The forearm of a door closer is telescopic; you have its outer half. Distances are from the elbow pivot's axis.

At the elbow, an eye of 7.75 mm radius carries two upright ears, 2 mm thick, 4.5 mm apart and 11 mm high, which reach out to 21 mm. A 4 mm cross rivet at 15.5 mm joins them to your part, and the joint must be able to tilt a little.

From the other end comes a steel bar, 14.8 x 4.5 mm, with an M6 thread 19 mm from its tip. A flanged M6 screw, 13.5 mm across, clamps the two halves together from above. The fitter must be able to change the length by at least 100 mm without cutting anything.

The forearm pushes or pulls along its length with up to 580 N. It is seen from below in corridors and clinics, and the bar must not rust it inside. 50,000 a year.

A flat tube round the bar keeps the forearm straight at any length. It is folded from 1.5 mm DC01 strip in a progressive die, 20.2 x 8.1 mm outside and 176 mm long, starting 11 mm from the pivot to clear the eye.

A slot 6.5 mm wide and 128 mm long in the top wall lets the clamp screw travel 122 mm. The screw pinches that wall against the bar, so two faces resist slipping.

The fold's seam is laid in the same wall, where the slot takes up most of it. Only a short length is left at each end, and a dovetail locks each one, so the tube needs no weld.

Two 2.5 mm slots, open at the elbow end, take the ears in the top and bottom walls. The cross rivet passes through 4.1 mm holes in the sides, where 580 N gives a bearing pressure of only 48 MPa.

Zinc flake coats the inside too, which paint would not reach evenly.

The model, in OpenSCAD:

```openscad
// Forearm sleeve.

$fn = 96;

KNUCKLE_T = 2;
EAR_GAP = 4.5;
RIVET_X = 15.5;
RIVET_D = 4;
RIVET_HOLE = RIVET_D + 0.1;
SLEEVE_ENDS = [11, 187];
SLEEVE_W = 20.2;
SLEEVE_H = 8.1;
SLEEVE_T = 1.5;
SLEEVE_R = 1.5;
SLOT_ENDS = [38, 166];
SLOT_W = 6.5;
EAR_SLOT_END = 22.5;
EAR_SLOT_W = 2.5;
SEAM_Y = -2.3;
SEAM_GAP = 0.15;
DOVETAILS = [30.5, 177.5];
DOVETAIL_L = 7.5;
DOVETAIL_H = 2;

sleeve_l = SLEEVE_ENDS[1] - SLEEVE_ENDS[0];

module rounded_rect(w, h, r) {
    offset(r = r)
        square([w - 2 * r, h - 2 * r], center = true);
}

module slot(l, w) {
    hull()
        for (side = [1, -1])
            translate([side * (l - w) / 2, 0])
                circle(d = w);
}

module path(points, w) {
    for (i = [1 : len(points) - 1])
        hull()
            for (p = [points[i - 1], points[i]])
                translate(p)
                    circle(d = w);
}

module sleeve() {
    translate([SLEEVE_ENDS[0], 0, 0])
        rotate([90, 0, 90])
            linear_extrude(sleeve_l)
                difference() {
                    rounded_rect(SLEEVE_W, SLEEVE_H, SLEEVE_R + SLEEVE_T);
                    rounded_rect(SLEEVE_W - 2 * SLEEVE_T, SLEEVE_H - 2 * SLEEVE_T, SLEEVE_R);
                }
}

// slots for the knuckle's ears; the rivet draws the outer cheeks onto them
module ear_slots() {
    for (side = [1, -1])
        translate([0, side * ((EAR_GAP - EAR_SLOT_W) / 2 + KNUCKLE_T), 0])
            linear_extrude(2 * SLEEVE_H, center = true)
                slot(2 * EAR_SLOT_END, EAR_SLOT_W);
}

// the dovetailed seam and the clamp screw's slot
jog = [[-0.45, 0], [-0.5, DOVETAIL_H], [0.5, DOVETAIL_H], [0.45, 0]];

module seam() {
    linear_extrude(SLEEVE_H)
        path(
            concat(
                [[0, SEAM_Y]],
                [for (x = DOVETAILS) for (p = jog) [x + p[0] * DOVETAIL_L, SEAM_Y + p[1]]],
                [[SLEEVE_ENDS[1] + 1, SEAM_Y]]
            ),
            SEAM_GAP
        );
}

module screw_slot() {
    translate([(SLOT_ENDS[0] + SLOT_ENDS[1]) / 2, 0, 0])
        linear_extrude(SLEEVE_H)
            slot(SLOT_ENDS[1] - SLOT_ENDS[0], SLOT_W);
}

module rivet_hole() {
    translate([RIVET_X, 0, 0])
        rotate([90, 0, 0])
            cylinder(d = RIVET_HOLE, h = 2 * SLEEVE_W, center = true);
}

difference() {
    sleeve();
    ear_slots();
    seam();
    screw_slot();
    rivet_hole();
}
```
